Inside a robot's upper arm, a flat band of cables about 100 mm wide climbs to the elbow and turns backward into the forearm. The arm is open at the front there. Something has to keep the band from bulging out, and lead it round the turn as the elbow swings 65° either way.

Use the midpoint between two M6 threads on the ledge as datum; x points forward, z toward the elbow.

- Threads at y = ±33, 11 deep.
- Ledge: x −20 to +22, y −49 to +51.
- Ten lines, from y −58 to +41, rise at about x = −86 and leave rearward near the elbow axis, which runs along y at x = −106, z = 147.
- Thickest cable 11 mm; moving bends no tighter than 66 mm.

The cables only lean and slide on it. 600 a year.

Sliding cables need a smooth curve and little strength, so this is one strip of 1.5 mm DC01, laser cut, bent once and rolled. Its foot is 100 mm wide, the width of the ledge. For the cables that is too narrow: the line at y −58 runs 9 mm past such an edge, and its neighbour at −47 has its middle only 2 mm inside, so a tie between the two would not hold them. From 6 mm above the ledge the sheet is therefore 16 mm wider on that side, out to y −65, and 116 mm in all. The line at −58 then has its middle 7 mm inside the edge, so even an 11 mm cable there lies on the sheet with its full width. The step is 3 mm above the foot's bend, which stays clear of it.

A foot 34 mm deep lies on the ledge with two 6.6 mm holes. From its rear edge the sheet rises 36 mm, in front of the cables, and then curls backward over them with an inside radius of 84 mm. An 11 mm cable pressed against the inside bends at 78.5 mm, which is gentler than the 66 allowed.

The curl covers 84°, so its end points almost straight back, the way the cables leave. It ends 26 mm below the elbow axis and leaves the passage open. The foot's bend has an inside radius equal to the sheet's thickness, which an ordinary press brake makes.

The laser leaves the edges square, and they would wear through the sheath of a cable that slides over them. So an edge-rounding machine rounds them to 0.5 mm, on both faces, before the strip is bent. That is a note for the shop, and the model leaves the rounding out.

The part in build123d (millimetres):

```python
"""Cable guard. The brief's datum is at (106, -17, 903) here; the axes point the same ways."""

import math
from functools import cache
from typing import NamedTuple
from build123d import *

X, Y, Z = Vector(1, 0, 0), Vector(0, 1, 0), Vector(0, 0, 1)
PITCH = {4: 0.7, 5: 0.8, 6: 1, 8: 1.25, 10: 1.5, 12: 1.75, 16: 2, 20: 2.5}
CLEARANCE = {4: 4.5, 5: 5.5, 6: 6.6, 8: 9, 10: 11, 12: 13.5, 16: 17.5, 20: 22}
COUNTERBORE = {5: 10, 6: 11, 8: 15, 10: 18, 12: 20, 16: 26, 20: 33}
DRILL_POINT = 140


class Holes(NamedTuple):
    """Like holes. way points out of the metal; bore is a counterbore (diameter, depth)."""
    spots: list
    way: Vector
    d: float
    depth: float
    kind: str = "drilled"  # drilled, reamed or tapped
    through: bool = False
    bore: tuple = (0, 0)
    fine: float = 0  # the pitch of a fine thread
    point: float = DRILL_POINT

    @property
    def pitch(self):
        return self.fine or PITCH[self.d]

    @property
    def drill_d(self):
        return round(self.d - self.pitch, 1) if self.kind == "tapped" else self.d

    @property
    def drill_depth(self):
        return self.depth + (0 if self.through else 3 * self.pitch if self.kind == "tapped" else 0)

    def seats(self):
        """Where the screws' heads bear."""
        return [axis_at(p - self.way * self.bore[1], self.way).location for p in self.spots]


def axis_at(point, way, across=None):
    """The plane at a point whose z is the way."""
    way = Vector(way)
    return Plane(origin=point, x_dir=across or (Y if abs(way.X) > 0.9 else X - way * way.X), z_dir=way)


def rectangle(width, height, radius=0, at=(0, 0)):
    return [(at[0] + i * width / 2, at[1] + j * height / 2, radius) for i, j in ((-1, -1), (1, -1), (1, 1), (-1, 1))]


def tapped(spots, way, size, depth, through=False):
    return Holes([Vector(p) for p in spots], Vector(way), size, depth, "tapped", through)


def clear(spots, way, size, depth, sunk=0):
    return Holes([Vector(p) for p in spots], Vector(way), CLEARANCE[size], depth, "drilled", True, (COUNTERBORE[size], sunk) if sunk else (0, 0))


def moved(spots, by):
    return [Vector(p) + Vector(by) for p in spots]


GUARD_Y, GUARD_SHEET, GUARD_FOOT_Z, GUARD_FOOT, GUARD_RISE, GUARD_ROLL, GUARD_SWEEP = (-66, 34), 1.5, 903, (84, 118), 36, 84, 84
GUARD_WIDE_Y, GUARD_STEP = (-82, 34), 6  # the sheet in front of the cables, wide enough for all ten; how far above the ledge it begins
GUARD_TAPS = tapped([(106, y, GUARD_FOOT_Z) for y in (-50, 16)], Z, 6, 11)


def corner_runs(points):
    """For each corner (u, v) or (u, v, r): itself, the ends of its chamfer (negative r), or three points on its round."""
    corners, runs = [Vector(*p[:2]) for p in points], []
    for k, p in enumerate(points):
        here, size = corners[k], p[2] if len(p) > 2 else 0
        back, on = (corners[k - 1] - here).normalized(), (corners[(k + 1) % len(points)] - here).normalized()
        half = math.radians(back.get_angle(on)) / 2
        reach = size / math.tan(half) if size > 0 else -size
        crown = [here + (back + on).normalized() * (size / math.sin(half) - size)] if size > 0 else []
        runs.append([here + back * reach, *crown, here + on * reach] if size else [here])
    return runs


def outline(points, plane=Plane.XY):
    """A closed sketch through the corners."""
    runs = corner_runs(points)
    with BuildSketch(plane) as sketch:
        with BuildLine():
            for before, run in zip(runs[-1:] + runs, runs):
                Line(before[-1], run[0])
                if len(run) > 1:
                    (ThreePointArc if len(run) == 3 else Line)(*run)
        make_face()
    return sketch.sketch


def side_plane(y):
    return Plane.XZ.offset(-y)


def spun(profile, at=(0, 0, 0), way=Z, mode=Mode.ADD):
    """Revolves an (r, z) profile about the way."""
    axis = axis_at(at, way)
    revolve(outline(profile, Plane(origin=at, x_dir=axis.x_dir, z_dir=-axis.y_dir)), Axis(at, way), mode=mode)


def across_y(points, y0, y1, mode=Mode.ADD):
    extrude(outline(points, side_plane(y0)), y1 - y0, dir=Y, mode=mode)


def hole_profile(holes):
    r, (wide, sunk) = holes.drill_d / 2, holes.bore
    mouth = [(wide / 2, 0.5), (wide / 2, -sunk), (holes.d / 2, -sunk)] if wide else [(holes.d / 2, 0.5)]
    if holes.through:
        return [(0, 0.5), *mouth, (holes.d / 2, -holes.depth - 0.5), (0, -holes.depth - 0.5)]
    pilot = [(r, -holes.depth), (r, -holes.drill_depth)] if holes.kind == "tapped" else []
    return [(0, 0.5), *mouth, (holes.d / 2, -holes.depth), *pilot, (0, -holes.drill_depth - r / math.tan(math.radians(holes.point / 2)))]


def drill(*patterns):
    """Cuts patterns of holes."""
    for holes in patterns:
        tool = make_ring(tuple(hole_profile(holes)))
        with Locations(*[axis_at(p, holes.way).location for p in holes.spots]):
            add(tool, mode=Mode.SUBTRACT)


@cache
def make_ring(profile):
    with BuildPart() as ring:
        spun(profile)
    return ring.part


# All edges are rounded to 0.5 on both faces while the strip is flat; that is left out here
(back, toe), t, z = GUARD_FOOT, GUARD_SHEET, GUARD_FOOT_Z
with BuildPart() as guard:
    across_y([(toe, z), (back, z, 2 * t), (back, z + GUARD_RISE), (back + t, z + GUARD_RISE), (back + t, z + t, t), (toe, z + t)], *GUARD_Y)
    across_y([(back, z + GUARD_STEP), (back, z + GUARD_RISE), (back + t, z + GUARD_RISE), (back + t, z + GUARD_STEP)], GUARD_WIDE_Y[0], GUARD_Y[0])
    revolve(outline(rectangle(t, GUARD_WIDE_Y[1] - GUARD_WIDE_Y[0], 0, (back + t / 2, sum(GUARD_WIDE_Y) / 2)), Plane.XY.offset(z + GUARD_RISE)), Axis((back - GUARD_ROLL, 0, z + GUARD_RISE), -Y), GUARD_SWEEP)
    drill(clear(moved(GUARD_TAPS.spots, Z * t), Z, GUARD_TAPS.d, t))

result = guard.part
```
